Please design the palm-side half of the cover that closes a robot forearm toward its wrist. It comes off for every service, and rental customers knock it about.

Heights are from the upper face of the deck that carries it, radii from the forearm's axis. The deck's rim has a radius of 35.5 and M2.5 tapped holes at height −2, 25° up from either side. The forearm's sheet cover ends at −26.2, with an outer radius of 39.9. Inside, adjusters reach out to radius 33 up to height 6, two tubes to 32.2 up to height 12, and a bridge across the middle tops out at 18. Screw heads on the deck reach out to radius 34 up to height 3, and two on the deck below to 38.2 up to height −24. The hand's soft cuff sweeps down to 27.

A camera stands on the deck at the middle of this half: 33.9 wide, 32.5 tall, from 27.8 to 41.3 off the axis. It must stay uncovered. The other half meets yours at the sides. Yearly need: 300.

The shape is a half shell that curves both ways, with a notch and two screw seats. At 300 a year that doesn't justify a mould, so it is printed in nylon powder. PA12 is tough enough for knocks, and tumbling smooths its surface.

The shell starts flush with the sheet cover at radius 39.9, 0.2 mm above its edge, and narrows to 32.5 at height 21. There it hides the bridge and still stays 6 mm below the cuff's sweep. The wall is 1.5 mm, measured radially, which keeps it outside the adjusters and tubes all the way up. At the upper edge, where the shell leans in most, it is only 1.1 mm thick. At its foot it is drawn just 0.2 mm outside the two screw heads on the deck below. Printing can be out by 0.3 mm, so the shell may bear on them and stand proud of the sheet cover. The model still needs a pocket 0.4 mm deep inside the wall at each of these heads, which leaves 1.1 mm of wall and a gap of 0.6 mm.

At each tapped hole a Ø6 boss reaches in to the deck's rim, so that tightening the screw doesn't bend the wall. The screw's head sits in a Ø5.2 recess. The notch for the camera is 34.7 wide, 0.4 clear on each side, and open at the top, so the cover comes off without touching the camera. The half stops 0.3° short at each seam.

The model, in CadQuery:

```python
"""Palm-side half of the cover between forearm and wrist.

z runs along the forearm's axis, with the upper face of the deck that carries the cover at z = 161; y points to the palm side.
"""

import math
import cadquery as cq

DECK_R = 38.7
COVER_T = 1.21
GUIDE_DECK = (157, 161)
GUIDE_R = 35.5
CAMERA = (33.9, 13.5, 32.5)
NOSE_SCREWS = (25, 155)
NOSE_PROFILE, NOSE_WALL = [(DECK_R + COVER_T, 135), (39.3, 145), (37.8, 156), (37.3, 164), (36.5, 174), (32.5, 182)], 1.5

COVER_GAP = 0.3
NOSE_SEAT = GUIDE_R + 1.5

inner = [(r - NOSE_WALL, z) for r, z in NOSE_PROFILE]
profile = (
    cq.Sketch()
    .spline(NOSE_PROFILE)
    .spline(inner)
    .segment(NOSE_PROFILE[0], inner[0])
    .segment(NOSE_PROFILE[-1], inner[-1])
    .assemble()
)
half = (
    cq.Workplane("XZ")
    .placeSketch(profile)
    .revolve(180 - 2 * COVER_GAP, (0, 0, 0), (0, 1, 0))
    .rotate((0, 0, 0), (0, 0, 1), COVER_GAP)
)

for angle in NOSE_SCREWS:
    way = cq.Vector(math.cos(math.radians(angle)), math.sin(math.radians(angle)), 0)
    at = way * GUIDE_R + cq.Vector(0, 0, sum(GUIDE_DECK) / 2)
    screw = cq.Workplane(cq.Plane(origin=at, xDir=(0, 0, 1), normal=way))
    half = (
        half.union(screw.circle(6 / 2).extrude(NOSE_SEAT - GUIDE_R))
        .cut(screw.circle(2.9 / 2).extrude(3))
        .cut(screw.workplane(offset=NOSE_SEAT - GUIDE_R).circle(5.2 / 2).extrude(3))
    )

camera_bottom = GUIDE_DECK[1] - 0.4
camera = cq.Workplane("XY", origin=(0, 0, camera_bottom)).box(
    CAMERA[0] + 2 * 0.4, 50, 200 - camera_bottom, centered=(True, False, False)
)

result = half.cut(camera)
```
